At a drone's tail, one piece is to hold the video antenna's connector and the receiver's small rod antenna. Origin: midway between two posts, on the floor plate; y points back, z up.

- Posts: 6 mm diameter, 25 mm tall, at x = 14.5 and -14.5.
- A 2 mm deck lies on the posts and reaches back to y = 6.5.
- SMA jack: outer seating face centred at y = 12, z = 22, axis leaning back 45 degrees. Thread 6.35 mm, panel 3 mm thick. Behind the panel it has a hexagon 8 mm across flats and 2 mm thick, which must not turn when the antenna is tightened.
- Video antenna: 156 mm long, 11 g.
- Rod antenna: 2 mm diameter, 48 mm long, along x at y = 7, z = 9, with a 4 mm thick centre 11.6 mm wide. It goes in by hand from below.
- Outdoors, with vibration; 1,000 a year.

A leaning wall, two sleeves and spring clips in one piece would need a complicated mould. At 1,000 a year I print it in PA12 powder, which is also tough enough for clips.

Two 25 mm sleeves with 6.2 mm bores slide over the posts, and the deck closes them in. A step leaves room for the deck's edge. The wall between them leans 45 degrees and is 5 mm thick: 3 mm of panel, and a 2 mm pocket behind it, 8.2 mm across flats, that stops the jack from turning.

The rod snaps into two clips, one each side of its thick centre, which so can't slide sideways. Each mouth is 0.4 mm narrower than the rod. A slit frees a 1.8 mm finger about 8.4 mm long, so snapping in strains it by 1.5 x 1.8 x 0.4 / 8.4² = 1.5%, which nylon takes repeatedly.

The part in OpenSCAD (millimetres):

```openscad
// Antenna holder. Two sleeves for the tail standoffs, a leaning wall for the SMA jack and two snap clips for the dipole

$fn = 96;
eps = 0.01;

SHEET = 2;
KEEL = 9;  // height of the floor plate's upper face; this and the places below are in the drone's coordinates, where the posts stand at y = 202
BAY = 25;
TAIL_POST = [14.5, 202];
TAIL = 208.5;
SLEEVE_D = 9.8;
SLEEVE_BORE = 6.2;
SMA_AT = [0, 214, 31];
SMA_LEAN = 45;
SMA_HOLE = 6.5;
SMA_WALL = 3;
SMA_HEX_H = 2;
SMA_POCKET = 8.2;
DIPOLE_D = 2;
DIPOLE_Y = 209;
DIPOLE_Z = 18;
CLIP_X = 6;
CLIP_W = 6.5;
// a clip opens downward
FINGER = 1.8;
FINGER_L = 7;
FINGER_SLIT = 0.8;
BARB = 0.4;
CLIP_MOUTH = 3.5;

post = TAIL_POST[0];
y = SMA_AT[1] - TAIL_POST[1];
z = SMA_AT[2] - KEEL;
eye_y = DIPOLE_Y - TAIL_POST[1];
eye_z = DIPOLE_Z - KEEL;
r = DIPOLE_D / 2;
back = eye_y + r + FINGER;
tip = eye_z - CLIP_MOUTH;

module sleeve_bore() {
    r = SLEEVE_BORE / 2;
    lead = 0.3;
    rotate_extrude()
        polygon([
            [0, -eps], [r + lead + eps, -eps], [r, lead],
            [r, BAY - lead], [r + lead + eps, BAY + eps], [0, BAY + eps]
        ]);
}

module clip_profile() {
    difference() {
        polygon([[1, tip], [back, tip], [back, z - 4], [y - 5.5, BAY - 1], [1, BAY - 1]]);
        translate([eye_y, eye_z]) {
            circle(r);
            polygon([
                [-r, 0], [-r, 1 - CLIP_MOUTH], [-r - 0.5, -CLIP_MOUTH],
                [-r - 0.5, -CLIP_MOUTH - eps], [r + 0.6, -CLIP_MOUTH - eps],
                [r + 0.6, -CLIP_MOUTH], [r - BARB, -r], [r - BARB, 0]
            ]);
        }
        translate([eye_y + r - FINGER_SLIT / 2, eye_z])
            hull()
                for (along = [0, FINGER_L])
                    translate([0, along]) circle(d = FINGER_SLIT);
    }
}

module clip() {
    translate([CLIP_X, 0, 0])
        rotate([90, 0, 90])
            linear_extrude(CLIP_W) clip_profile();
}

module wall() {
    thick = SMA_WALL + SMA_HEX_H;
    translate([0, y, z])
        rotate([SMA_LEAN - 90, 0, 0])
            difference() {
                translate([0, 0, -thick])
                    linear_extrude(thick)
                        offset(r = 1) square([2 * post - 3 - 2, 12.5 - 2], center = true);
                translate([0, 0, -thick - eps])
                    cylinder(d = SMA_HOLE, h = thick + 2 * eps);
                // the jack's hexagon lies in a pocket, which takes the antenna's tightening torque
                translate([0, 0, -thick - eps])
                    cylinder(r = SMA_POCKET / 2 / cos(30), h = SMA_HEX_H + eps, $fn = 6);
            }
}

difference() {
    union() {
        clip();
        mirror([1, 0, 0]) clip();
        wall();
        for (x = [post, -post])
            translate([x, 0, 0]) cylinder(r = SLEEVE_D / 2 - 0.3, h = BAY);
    }
    for (x = [post, -post])
        translate([x, 0, 0]) sleeve_bore();
    // room for the deck
    translate([-2 * post, TAIL - TAIL_POST[1] - SLEEVE_D, BAY])
        cube([4 * post, SLEEVE_D, SHEET]);
}
```
